Electrical gear stands inside the frame of a massage couch. The client's side of the couch is closed by two panels that must look clean and must not open without a tool.

Datum: the deck, and the middle of one panel's bay.

- The bay is 919 mm long. From deck to cushion there are 370.3 mm.
- The panel lies against two level steel tubes, 31.75 mm square with a 2.1 mm wall: one on the deck, one under the cushion.
- The tubes have 4.5 mm holes in their outer walls, open to a driver from inside, 360 mm either side of the middle, at 15.9 and 354.4 mm above the deck.
- No fastener may show.
- The cushion overhangs the tubes by 68 mm, and heels need 40 mm of that.
- Feet and knees knock against it; it is wiped daily.

Forty a year.

The front has to be one unbroken painted face, so the screws come from behind and must stop inside the material. That sets the thickness: a 4.2 × 16 sheet screw through a 2.1 mm wall reaches 13.9 mm in. Plywood of 18 mm takes blind holes 15 mm deep and still leaves 3 mm in front. Heels keep 50 mm under the cushion.

The panel is 917 × 368.3 mm, which leaves 1 mm at each end and 2 mm under the cushion for paint and fitting. It stands on the deck, so the four screws only hold it against the tubes.

Knocks push it onto the tubes, which back its top and bottom edges along the whole length.

It is a plain rectangle, routed from sheet, with four 3.2 mm pilot holes. The holes are symmetrical about the middle, so one panel fits either bay.

The model, in build123d:

```python
"""Side panel. It stands on the deck, and shows no fastener.

Here y points up from the deck, x = 0 is the middle of the bay, and the back, which lies against the tubes, is at z = 0.
"""

from collections import namedtuple
from build123d import *

TAPPING_PILOT = 3.2  # for 4.2 sheet screws
BAND = 1.9
Tube = namedtuple("Tube", "w h wall")
FOOT_Z = 55  # underside of legs and platform
BASE_RAIL = Tube(76.2, 50.8, 3.175)
DECK_Z = FOOT_Z + BASE_RAIL.h
DECK_TOP = DECK_Z + BAND
GAP = 1
CUSHION_Z = 478
CABINET_X = 955
PANEL = 18
PANEL_HEIGHT = CUSHION_Z - 2 - DECK_TOP
COUCH_TUBE = Tube(31.75, 31.75, 2.1)
FRAME_X = CABINET_X - 2 * PANEL
SIDE_PANEL = FRAME_X - 2 * GAP
PANEL_ROWS = (COUCH_TUBE.h / 2, CUSHION_Z - DECK_TOP - COUCH_TUBE.h / 2)
FRONT_SCREWS = (-360, 360)
UP = (0, 0, 1)
HANGING = (Align.CENTER, Align.CENTER, Align.MAX)


def aim(point, way=UP):
    """A place whose z points that way: out of a hole, or toward a screw's head."""
    return Location(Plane(Vector(point), z_dir=way))


def drill(d, depth, spots):
    with Locations(*spots):
        Cylinder(d / 2, depth, align=HANGING, mode=Mode.SUBTRACT)


def block(x, y, z, mode=Mode.ADD):
    """A box between the given limits."""
    with Locations((sum(x) / 2, sum(y) / 2, sum(z) / 2)):
        Box(abs(x[1] - x[0]), abs(y[1] - y[0]), abs(z[1] - z[0]), mode=mode)


def panel_spots(offsets, z=0, way=UP):
    return [aim((x, y, z), way) for x in offsets for y in PANEL_ROWS]


with BuildPart() as panel:
    block((-SIDE_PANEL / 2, SIDE_PANEL / 2), (0, PANEL_HEIGHT), (-PANEL, 0))
    drill(TAPPING_PILOT, PANEL - 3, panel_spots(FRONT_SCREWS))

result = panel.part
```
